Fitters reach the cable hose inside a robot's cast base through a hand hole, which this part closes in service. The hole is upright, 100 mm high and 32 mm wide with round ends. It sits in a milled flat 152 mm high, whose width shrinks from nearly 100 mm at the foot to 64 mm at the top. Two M6 threads lie on the hole's centre line, 63 mm above and below its middle. A sheet guard that stands proud of the flat begins 79 mm above the middle. The part carries no load but meets splashing water and stone dust, and nothing should stick out to catch a sleeve. 800 are needed each year.

A flat plate does the job, so I laser-cut it from 6061-T6 and drill and countersink its two holes in a jig. It's 56 mm wide, which keeps it on the flat even at the narrow top, and it laps the hole by 12 mm on each side. The height of 150 mm puts its ends 12 mm beyond the screws' centres and stops 4 mm below the guard.

The plate is 4 mm thick. The 13.5 mm countersinks are 3.45 mm deep and sink the M6 heads flush. Flush heads alone wouldn't save a sleeve: a 10 mm plate with square edges would stand 10 mm off the flat, and 5 to 8 mm beyond the base's round. This one stands 4 mm off the flat, and a router rounds its outer edges to 2 mm. Its screws are M6x10, which hold in 6 mm of thread and end within the base's wall, clear of the hose. The corners are rounded to 4 mm, and paint protects the surface from the wet dust. It has no gasket: it keeps out splashes and fingers, but it isn't a watertight door.

The model, in FreeCAD:

```python
"""Hatch. It is drawn lying flat: y is up and z points out of the base. The origin is the hand hole's middle, on the milled flat."""

import FreeCAD as App
import Part
from FreeCAD import Vector

CLEAR = {3: 3.4, 4: 4.5, 5: 5.5, 6: 6.6, 8: 9, 10: 11, 12: 13.5, 16: 17.5, 20: 22}
HATCH = (56, 150)
HATCH_THICK = 4  # takes the countersinks, and stands little off the flat
HATCH_ROUND = 2  # on the outer edges, so that they don't catch a sleeve
HATCH_SCREW_HOLES = ((0, -63), (0, 63))


def countersunk(d, countersink, depth):
    """A cutter for a countersunk hole that goes down from the origin."""
    profile = [
        (0, 0.5),
        (countersink + 1, 0.5),
        (d, (d - countersink) / 2),
        (d, -depth),
        (0, -depth),
        (0, 0.5),
    ]
    section = Part.Face(Part.makePolygon([Vector(u / 2, 0, z) for u, z in profile]))
    return section.revolve(Vector(0, 0, 0), Vector(0, 0, 1), 360)


def make_hatch():
    width, height = HATCH
    hatch = Part.makeBox(width, height, HATCH_THICK, Vector(-width / 2, -height / 2, 0))
    corners = [e for e in hatch.Edges if abs(e.CenterOfMass.z - HATCH_THICK / 2) < 0.01]
    hatch = hatch.makeFillet(4, corners)
    top = [e for e in hatch.Edges if e.CenterOfMass.z > HATCH_THICK - 0.01]
    hatch = hatch.makeFillet(HATCH_ROUND, top)
    tool = countersunk(CLEAR[6], 13.5, HATCH_THICK)
    return hatch.cut([tool.translated(Vector(x, y, HATCH_THICK)) for x, y in HATCH_SCREW_HOLES])


result = make_hatch()
Part.show(result)
```
